Seal the joint between a motor's rear shield and the cap over its encoder, to IP65.
- Both faces are flat and 115 mm across. A round land of 85.9 mm on the shield, about the same axis, stands up through the joint.
- The cap rests on three round pads, 7 mm across and 0.5 mm high, on a 106 mm circle at 30°, 150° and 270°. An M3 screw passes through each pad, and its hole is open to the outside.
- At 90° a recess 34 mm wide interrupts the cap's face; its outer end is straight, 51 mm from the axis, with 2 mm corner radii.
- The three small screws can press only lightly.
- Temperature up to 95 °C, with oil and coolant mist outside.
- The cap comes off when the encoder is changed.
- 12,000 a year.

Three M3 screws cannot squeeze solid rubber all round a 115 mm joint, so I use closed-cell nitrile foam, which needs little force and stands oil. The sheet is 0.8 mm thick. The pads stop the cap at 0.5 mm, so the foam is always squeezed by 38 %, however hard the screws are tightened.

The ring is 115 mm outside and 86.6 inside, which clears the land. At the pads it has slots 7.4 mm wide that open outward, not holes. The screws then lie outside the seal, and water that follows a thread stays outside. Inside each slot 6 mm of foam is left, and beyond the recess in the cap 6.5 mm in the middle. The recess's two corners leave about 4.3 mm, the narrowest places of the seal.

A flat outline in soft sheet is die cut with a steel rule. The open slots also let the ring drop over the land without threading it past anything.

The model, in OpenSCAD:

```openscad
// Cap gasket.

$fn = 360;

HUB_D = 115;
FOAM_T = 0.8;
STOP_D = 7;
CAP_PILOT_D = 86;
CAP_SCREW_PCD = 106;
CAP_SCREW_ANGLES = [30, 150, 270];

module slot_overall(length, width) {
    hull()
        for (side = [-1, 1])
            translate([side * (length - width) / 2, 0])
                circle(d = width);
}

module gasket() {
    linear_extrude(height = FOAM_T)
        difference() {
            circle(d = HUB_D);
            circle(r = CAP_PILOT_D / 2 + 0.3);
            for (a = CAP_SCREW_ANGLES)
                rotate(a)
                    translate([CAP_SCREW_PCD / 2 + STOP_D / 2, 0])
                        slot_overall(2 * STOP_D + 0.4, STOP_D + 0.4);
        }
}

gasket();
```
